Datum: underside of the cylinder's base plate, z upwards.

- Pressure vessel of a pallet truck's lift cylinder: 26 MPa of oil at relief.
- It is welded into the base plate through a 47 mm hole; the seat round the hole is at z = 17.05.
- The ram's foot, 37.88 mm in diameter and 8 mm high, runs inside and guides the ram over a 110 mm stroke. Lowered, it stands on the floor at z = 8.
- A guide sleeve, screwed into an outer barrel, slips over the liner's top. Its 47 mm bore runs from z = 100 to a shoulder at z = 126, where the foot stops.
- An O-ring, 42.5 × 2.65 mm, seals the liner in that bore.
- Screw heads lie 1.9 mm below z = 0. The barrel's bore is 62 mm at its narrowest.
- 2,000 a year.

A tube with a welded floor would put a weld under 26 MPa. The liner is turned and drilled from solid S355, so its floor and wall are one piece and the weld to the base only holds it in place. The floor is 8 mm thick. A shoulder, 50 mm in diameter, bears on the base's seat and takes the downward thrust.

Near the top the outside is necked to 46 mm, so that the sleeve touches only a 1.9 mm land of 46.9 mm. That neck is the thinnest wall with oil on one side only, 4 mm thick; at 26 MPa it sees about 138 MPa.

The O-ring sits on a 42.8 mm seat. The gap there is 2.1 mm, so the ring is squeezed by 0.55 mm, or 21 %. A rounded 20 degree lead-in lets it slide on uncut.

The 38 mm bore, the rim and the lead-in are finished after welding, because heat would pull them out of line with the sleeve. The rim ends at 125.5 mm, 0.5 mm short of the sleeve's shoulder.

CAD program (CadQuery, mm):

```python
"""Liner."""

from math import radians, tan
import cadquery as cq

T19 = 19.05
LIFT = 110
RAM_FOOT = 8
LINER_BORE, LINER_SEAT, LINER_FLOOR, REGISTER = 38, 47, 8, 2
LINER_H = LINER_FLOOR + RAM_FOOT + LIFT - 0.5
RING_SEAT, LEAD_L, LEAD_ANGLE, LEAD_R = 3.1, 2, 20, 0.5  # the liner's O-ring slides onto its seat over a rounded lead-in, ISO 3601-2
LINER_NECK, LINER_REBATE = (46, LINER_H - 28, LINER_H - 7), (42.8, LINER_H - LEAD_L - RING_SEAT, LINER_H)  # the rebate takes O-ring 42.5 x 2.65

r, shoulder = LINER_SEAT / 2 - 0.05, T19 - REGISTER
neck, neck_start, neck_end = LINER_NECK[0] / 2, LINER_NECK[1], LINER_NECK[2]
seat, floor = LINER_REBATE[0] / 2, LINER_REBATE[1]

# profile (radius, z)
profile = [
    (0, 0),
    (r - 1, 0),
    (r, 1),
    (r, shoulder),
    (25, shoulder),
    (25, neck_start),
    (neck, neck_start),
    (neck, neck_end),
    (r, neck_end),
    (r, floor),
    (seat, floor),
    (seat, LINER_H - LEAD_L),
    (seat - LEAD_L * tan(radians(LEAD_ANGLE)), LINER_H),
    (0, LINER_H),
]

liner = cq.Workplane("XZ").polyline(profile).close().revolve(360, (0, 0, 0), (0, 1, 0))

# both ends of the lead-in are rounded
liner = liner.edges("%CIRCLE").edges(">Z or >>Z[-2]").fillet(LEAD_R)

liner = liner.faces(">Z").workplane(origin=(0, 0, LINER_H)).hole(LINER_BORE, LINER_H - LINER_FLOOR)

result = liner
```
